This body is the cylinder and jaw guide of a three-jaw pneumatic gripper, built 600 times a year for coolant mist and 8 bar. With depths measured from the jaw face, three steel jaws 120 degrees apart slide out to radius 41 mm on 11.93 mm necks and 17.6 mm wings lying 6.535 to 16.465 mm deep, each pulled out of the face by up to 500 N; an 11.94 mm rod links them to a piston 5.5 mm thick for a 45 mm bore, which travels 9 mm and stops against a cover's 1 mm spigot; and three 7.92 mm posts at radius 16.25 mm, midway between the jaws, slide to a depth of 22.5 mm. Three M5 screws and two 4 mm dowels on a 56 mm circle join it to a robot, 4 mm magnetic switches lie beside the piston, and M5 air fittings enter the side. The robot can instead feed the air through the rear cover, at radius 25.5 mm. Three M3 screws at radius 26 mm, in line with the jaws, hold this cover on a 1 mm gasket. The posts carry a sprung pressure star in front of the jaws and pass through a 2 mm centre cover, which is sunk 1 mm into the jaw face and held by three M2.5 screws at radius 9.5 mm. Behind each arm a bracket, on two M3 screws 15 mm apart and 32 mm deep, holds a 6.5 mm inductive switch at radius 32.75 mm; it senses the flag of a cam in the jaw's underside, whose top lies 16.9 mm deep.

The body must guide steel, hold air and stay light, so I choose 7075 aluminium, turned and milled from bar and hard anodised. At 600 a year a casting die would not pay.

A 65 mm round body carries three arms to radius 41.5 mm, which keep each jaw guided when it is fully out. The T-slots are 12 and 18 mm wide, and their 6.5 mm lips take the 500 N.

Behind the slots an 8 mm wall guides the rod and holds its sealing ring. The bore then runs from 24.5 mm to the rear of the 40 mm body, which gives the piston its 9 mm. A 15° lead-in gathers the piston ring.

The post bores are reamed 8 mm to 22.5 mm deep. Screw heads sit in open pockets 11 mm deep. Keyhole grooves for the switches leave about 1.9 mm to the bore's mouth. Two M5 ports feed the bore's two ends.

CAD program (build123d, mm):

```python
"""Housing."""

import math
from build123d import *

JAW_ANGLES = (0, 120, 240)
LOBE_ANGLES = (60, 180, 300)  # mounting screws, posts and the star's arms
EDGE = 0.5  # chamfer of the large edges
LEAD_IN = 0.3  # chamfer of small edges, bores and pins
PITCH = {2: 0.4, 2.5: 0.45, 3: 0.5, 4: 0.7, 5: 0.8}  # ISO metric coarse
DRILL_POINT = 118
BODY_D = 65
HOUSING_H = 40
FLAT_R = 29.5
ARM_R = 41.5
ARM_W = 36
ARM_END_W = 26
ARM_TAPER = 30
ARM_H = 24
ARM_ROOT_R = 3  # blend from the arm's back into the round body
FLANK_R = 6  # blend from the arm's flank into the round body
FLANK_SINK = 0.25  # by which this blend dips into the round body
CORNER_R = 1
SIGHT_D, SIGHT_Z = 2, 20  # opens into the window of the inductive switch
NECK_W = 12
LIP_H = 6.5
SLOT_W = 18
SLOT_H = 10
SLOT_FLOOR = LIP_H + SLOT_H
FLOOR_RELIEF = 0.6  # grease channel along the floor, as wide as the neck
RELIEF_R = 8  # the channel ends here, short of the rod's guide
CROSSING_D = 22  # room where the slots meet
BORE_D = 45
BORE_FLOOR = 24.5  # the rod is guided from the slots' floor to here
BORE_LEAD, BORE_LEAD_ANGLE = 2, 15
MOUTH_D = BORE_D + 2 * BORE_LEAD * math.tan(math.radians(BORE_LEAD_ANGLE))  # 46.1; it gathers the piston's ring, which is 45.5 outside
ROD_D = 12
ROD_GROOVE_D, ROD_GROOVE_W, ROD_GROOVE_Z = 14.6, 2, 21
GASKET_SEAT_D, GASKET_SEAT = 57.5, 0.75
CLOSE_ANGLE, OPEN_ANGLE = 165, 195
PORT_ANGLES = (CLOSE_ANGLE, OPEN_ANGLE)
PORT_Z = BORE_FLOOR + 0.5  # the piston's ring never reaches the closing port
PORT_THREAD, PORT_DEPTH = 5, 5
PORT_FACE_D, PORT_FACE_R = 11, 31.8  # ISO 16030 sealing face, with room for a fitting's 8 mm hexagon
AIR_D, AIR_R = 2, 25.5
CHANNEL_W, CHANNEL_R = 4, 24  # width and centre of its round end; beside the squeezed gasket it stays wider than the drilled passage
CHANNEL_DEPTH = 1.5  # opens into the bore's lead-in where this is still wider than the piston's ring
MOUNT_R = 28
MOUNT_HOLE_D = 5.5
POCKET_W, POCKET_DEPTH, POCKET_LIP_R = 9.5, 11, 1.5
DOWEL_ANGLES = (90, 270)
DOWEL_HOLE_D, DOWEL_HOLE_DEPTH = 3.98, 6.5  # press fit, kept free of the anodised layer
DOWEL_DRILL_D, DOWEL_DRILL_DEPTH = 3.8, 7.5
GROOVE_ANGLES = (-43, 43)
GROOVE_R, GROOVE_D, THROAT_W = 27, 4.2, 2.8
COVER_SCREW, COVER_SCREW_R, COVER_TAP = (3, 10), 26, 7
JAW_PROUD = 1.2  # a finger passes 0.2 over the centre cover
LID_T, LID_PROUD = 2, 1
LID_SEAT = LID_T - LID_PROUD
LID_CORNER_R = 5
LID_PLAY = 0.15
LID_SCREW, LID_SCREW_R = (2.5, 6), 9.5
POST_R = 16.25
GUIDE_D = 8
POST_REAM, SPRING_BORE_D, SPRING_FLOOR = 22.5, 7.8, 23
BRACKET_Z = 32  # one stands on each arm
BRACKET_PITCH = 15
BRACKET_SCREW = (3, 14)
BRACKET_TAP = 5.3
SWITCH_D = 6.5
SWITCH_R = FLAT_R + SWITCH_D / 2  # the switch lies on the housing's flat
WINDOW_W, WINDOW_CORNER_R = 6.7, 3.1  # the switch looks through the arm at the cam
SWITCH_STOP, SWITCH_STOP_D = SLOT_FLOOR + FLOOR_RELIEF + 0.5, 5.5  # the shoulder that it is pushed against, 0.7 from the flag


def polar(radius, angle):
    return radius * math.cos(math.radians(angle)), radius * math.sin(math.radians(angle))


def tan(angle):
    return math.tan(math.radians(angle))


def tap_drill(thread):
    return round(thread - PITCH[thread], 2)


def drill_depth(thread, depth):
    """Depth of the tap drill's full diameter under a blind thread."""
    return depth + 1.75 * PITCH[thread]


def point_length(d):
    return d / 2 / tan(DRILL_POINT / 2)


def bored(*steps, mouth=0.0, point=False):
    """What a hole takes away, along +z from its mouth; steps are (diameter, depth)."""
    first = steps[0][0] / 2
    outline, top = [(0, 0), (first + mouth, 0)], mouth
    for d, depth in steps:
        outline += [(d / 2, top), (d / 2, depth)]
        top = depth
    outline.append((0, top + point * point_length(steps[-1][0])))
    section = Wire.make_polygon([(r, 0, z) for r, z in dict.fromkeys(outline)])
    return Solid.revolve(Face(section), 360, Axis.Z)


def tapped(thread, depth):
    return bored((thread, depth), (tap_drill(thread), drill_depth(thread, depth)), mouth=LEAD_IN / 2, point=True)


def facing_axis(radius, angle, z, across=0):
    """Mouth of a hole that points at the main axis, or passes it by `across`."""
    return Rot(0, 0, angle) * Pos(radius, across, z) * Rot(0, -90, 0)


def from_rear(radius, angle, z):
    """Mouth of a hole that points toward the jaw face."""
    return Pos(*polar(radius, angle), z) * Rot(180, 0, 0)


def near(vertices, radius, within=0.05):
    return [v for v in vertices if abs(math.hypot(v.X, v.Y) - radius) < within]


def flank_centre():
    """Centre of the blend between the first arm's flank and the round body."""
    y = ARM_W / 2 + FLANK_R
    return math.sqrt((BODY_D / 2 + FLANK_R - FLANK_SINK) ** 2 - y**2), y


def housing_outline():
    """The round body with its three arms."""
    shoulder = ARM_R - (ARM_W - ARM_END_W) / 2 / tan(ARM_TAPER)
    x, y = flank_centre()
    with BuildSketch() as outline:
        Circle(BODY_D / 2)
        half = [(x, y), (x, ARM_W / 2), (shoulder, ARM_W / 2), (ARM_R, ARM_END_W / 2)]
        with PolarLocations(0, 3):
            Polygon((0, 0), *[(u, -v) for u, v in half], *half[::-1], align=None)
        with PolarLocations(0, 3), Locations((x, y), (x, -y)):
            Circle(FLANK_R, mode=Mode.SUBTRACT)
        fillet(near(outline.vertices(), math.hypot(ARM_R, ARM_END_W / 2)), CORNER_R)
    return outline.sketch


def jaw_face_outline():
    """The same with the open pockets of the mounting screws."""
    outside = housing_outline()
    with BuildSketch() as outline:
        add(outside)
        with PolarLocations(MOUNT_R + POCKET_W / 2, 3, LOBE_ANGLES[0]):
            SlotCenterToCenter(POCKET_W, POCKET_W, mode=Mode.SUBTRACT)
        lips = [v for v in near(outline.vertices(), BODY_D / 2) for a in LOBE_ANGLES if math.dist((v.X, v.Y), polar(BODY_D / 2, a)) < POCKET_W * 0.6]
        fillet(lips, POCKET_LIP_R)
    return outline.sketch


def neck_outline():
    with BuildSketch() as outline:
        with PolarLocations(BODY_D / 2, 3):
            Rectangle(BODY_D, NECK_W)
    return outline.sketch


def window_outline():
    """The first arm's window; one side continues the bracket's flat."""
    with BuildSketch() as outline:
        with Locations((FLAT_R + WINDOW_W / 2, 0)):
            RectangleRounded(WINDOW_W, WINDOW_W, WINDOW_CORNER_R)
    return outline.sketch


def keyhole_outline():
    with BuildSketch() as outline:
        with Locations(*[Rot(0, 0, a) * Pos(GROOVE_R, 0) for a in GROOVE_ANGLES]):
            Circle(GROOVE_D / 2)
            Rectangle(BODY_D / 2 - GROOVE_R + CORNER_R, THROAT_W, align=(Align.MIN, Align.CENTER))
    return outline.sketch


def lid_outline(play=0.0):
    """A triangle whose corners are rounded about the posts."""
    corner = LID_CORNER_R + play
    with BuildSketch() as outline:
        RegularPolygon(POST_R + 2 * corner, 3, rotation=LOBE_ANGLES[0])
        fillet(outline.vertices(), corner)
    return outline.sketch


def slot_section(grow=0.0):
    """Corners of a T-slot, across and along the main axis."""
    half = [(NECK_W / 2 + grow, -JAW_PROUD), (NECK_W / 2 + grow, LIP_H - grow), (SLOT_W / 2 + grow, LIP_H - grow), (SLOT_W / 2 + grow, SLOT_FLOOR + grow)]
    return half + [(-y, z) for y, z in half[::-1]]


outside, pocketed, necks, keyholes, lid_seat = housing_outline(), jaw_face_outline(), neck_outline(), keyhole_outline(), lid_outline(LID_PLAY)
window = window_outline()
with BuildPart() as housing:
    extrude(pocketed, POCKET_DEPTH)
    extrude(Pos(0, 0, POCKET_DEPTH) * outside, HOUSING_H - POCKET_DEPTH)
    # Behind the arms the body is turned round, with a flat for each bracket
    with BuildSketch(Plane.XZ) as turned:
        with Locations((BODY_D / 2, ARM_H)):
            Rectangle(ARM_R, HOUSING_H, align=(Align.MIN, Align.MIN))
        fillet(turned.vertices().group_by(Axis.X)[0].sort_by(Axis.Y)[0], ARM_ROOT_R)
    revolve(axis=Axis.Z, mode=Mode.SUBTRACT)
    with BuildSketch(Plane.XY.offset(ARM_H)):
        with PolarLocations(FLAT_R, 3):
            Rectangle(ARM_R, BODY_D, align=(Align.MIN, Align.CENTER))
    extrude(amount=HOUSING_H, mode=Mode.SUBTRACT)
    # Switch grooves and the necks of the T-slots; the jaw face is chamfered all round
    extrude(keyholes, HOUSING_H, mode=Mode.SUBTRACT)
    extrude(necks, SLOT_FLOOR, mode=Mode.SUBTRACT)
    chamfer(housing.edges().group_by(Axis.Z)[0], EDGE)
    # T-slots, with a chamfer under each lip and a lead-in at the mouth
    for angle in JAW_ANGLES:
        across = Plane.YZ.rotated((0, 0, angle))
        with BuildSketch(across):
            with Locations((0, LIP_H)):
                Rectangle(SLOT_W, SLOT_H, align=(Align.CENTER, Align.MIN))
                Trapezoid(NECK_W + 2 * LEAD_IN, LEAD_IN, 45, rotation=180, align=(Align.CENTER, Align.MIN))
        extrude(amount=ARM_R, mode=Mode.SUBTRACT)
        for grow in (0, EDGE):
            with BuildSketch(across.offset(ARM_R - EDGE + grow)):
                Polygon(*slot_section(grow), align=None)
        loft(ruled=True, mode=Mode.SUBTRACT)
    # The slots' crossing, and the channels in their floors
    with BuildSketch(Plane.XY.offset(LIP_H)):
        Circle(CROSSING_D / 2)
    extrude(amount=SLOT_H, mode=Mode.SUBTRACT)
    with BuildSketch(Plane.XY.offset(SLOT_FLOOR)):
        with PolarLocations(ARM_R, 3):
            SlotOverall(2 * (ARM_R - RELIEF_R), NECK_W)
    extrude(amount=FLOOR_RELIEF, mode=Mode.SUBTRACT)
    # Seat of the centre cover, its threads, and the bores of the star's posts
    extrude(lid_seat, LID_SEAT, mode=Mode.SUBTRACT)
    with Locations((0, 0, LID_SEAT)):
        with PolarLocations(LID_SCREW_R, 3, LOBE_ANGLES[0]):
            add(bored((LID_SCREW[0], LIP_H), mouth=LEAD_IN / 2), mode=Mode.SUBTRACT)
        with PolarLocations(POST_R, 3, LOBE_ANGLES[0]):
            add(bored((GUIDE_D, POST_REAM - LID_SEAT), (SPRING_BORE_D, SPRING_FLOOR - LID_SEAT), mouth=LEAD_IN / 2), mode=Mode.SUBTRACT)
    # Cylinder: gasket seat, bore, rod guide and the groove of the rod's ring
    seat = HOUSING_H - GASKET_SEAT
    with BuildSketch(Plane.XZ):
        Polygon(
            (0, SLOT_FLOOR), (ROD_D / 2 + LEAD_IN, SLOT_FLOOR), (ROD_D / 2, SLOT_FLOOR + LEAD_IN), (ROD_D / 2, BORE_FLOOR - LEAD_IN), (ROD_D / 2 + LEAD_IN, BORE_FLOOR),
            (BORE_D / 2, BORE_FLOOR), (BORE_D / 2, seat - BORE_LEAD), (MOUTH_D / 2, seat),
            (GASKET_SEAT_D / 2, seat), (GASKET_SEAT_D / 2, HOUSING_H), (0, HOUSING_H), align=None,
        )
        with Locations((0, ROD_GROOVE_Z)):
            Rectangle(ROD_GROOVE_D / 2, ROD_GROOVE_W, align=(Align.MIN, Align.CENTER))
    revolve(axis=Axis.Z, mode=Mode.SUBTRACT)
    # Holes from the rear
    with Locations(*[from_rear(MOUNT_R, a, HOUSING_H) for a in LOBE_ANGLES]):
        add(bored((MOUNT_HOLE_D, HOUSING_H - POCKET_DEPTH)), mode=Mode.SUBTRACT)
    with Locations(*[from_rear(MOUNT_R, a, HOUSING_H) for a in DOWEL_ANGLES]):
        add(bored((DOWEL_HOLE_D, DOWEL_HOLE_DEPTH), (DOWEL_DRILL_D, DOWEL_DRILL_DEPTH), mouth=LEAD_IN, point=True), mode=Mode.SUBTRACT)
    with Locations(*[from_rear(COVER_SCREW_R, a, seat) for a in JAW_ANGLES]):
        add(tapped(COVER_SCREW[0], COVER_TAP), mode=Mode.SUBTRACT)
    # Air: the closing port opens at the bore's floor, the opening port through a channel under the gasket
    with Locations(*[facing_axis(BODY_D / 2, a, PORT_Z) for a in PORT_ANGLES]):
        add(bored((PORT_FACE_D, BODY_D / 2 - PORT_FACE_R)), mode=Mode.SUBTRACT)
    with Locations(*[facing_axis(PORT_FACE_R, a, PORT_Z) for a in PORT_ANGLES]):
        add(tapped(PORT_THREAD, PORT_DEPTH), mode=Mode.SUBTRACT)
    with Locations(*[from_rear(AIR_R, a, HOUSING_H) for a in PORT_ANGLES]):
        add(bored((AIR_D, HOUSING_H - PORT_Z - AIR_D / 4), point=True), mode=Mode.SUBTRACT)
    with Locations(facing_axis(PORT_FACE_R, CLOSE_ANGLE, PORT_Z)):
        add(bored((AIR_D, PORT_FACE_R - BORE_D / 2 + EDGE)), mode=Mode.SUBTRACT)
    with BuildSketch(Plane.XY.offset(HOUSING_H).rotated((0, 0, OPEN_ANGLE))):
        with Locations((CHANNEL_R - CHANNEL_W / 2, 0)):
            SlotCenterToCenter(CHANNEL_W, CHANNEL_W)
    extrude(amount=-CHANNEL_DEPTH, mode=Mode.SUBTRACT)
    # At each arm: the switch's window with its shoulder, the sight hole and the bracket's threads
    for angle in JAW_ANGLES:
        extrude(Rot(0, 0, angle) * Pos(0, 0, SWITCH_STOP) * window, ARM_H - SWITCH_STOP, mode=Mode.SUBTRACT)
    with Locations(*[from_rear(SWITCH_R, a, SWITCH_STOP) for a in JAW_ANGLES]):
        add(bored((SWITCH_STOP_D, SWITCH_STOP - SLOT_FLOOR)), mode=Mode.SUBTRACT)
    with Locations(*[facing_axis(ARM_R, a, SIGHT_Z) for a in JAW_ANGLES]):
        add(bored((SIGHT_D, ARM_R - SWITCH_R), mouth=LEAD_IN / 2), mode=Mode.SUBTRACT)
    with Locations(*[facing_axis(FLAT_R, a, BRACKET_Z, side * BRACKET_PITCH / 2) for a in JAW_ANGLES for side in (-1, 1)]):
        add(tapped(BRACKET_SCREW[0], BRACKET_TAP), mode=Mode.SUBTRACT)

result = housing.part
```
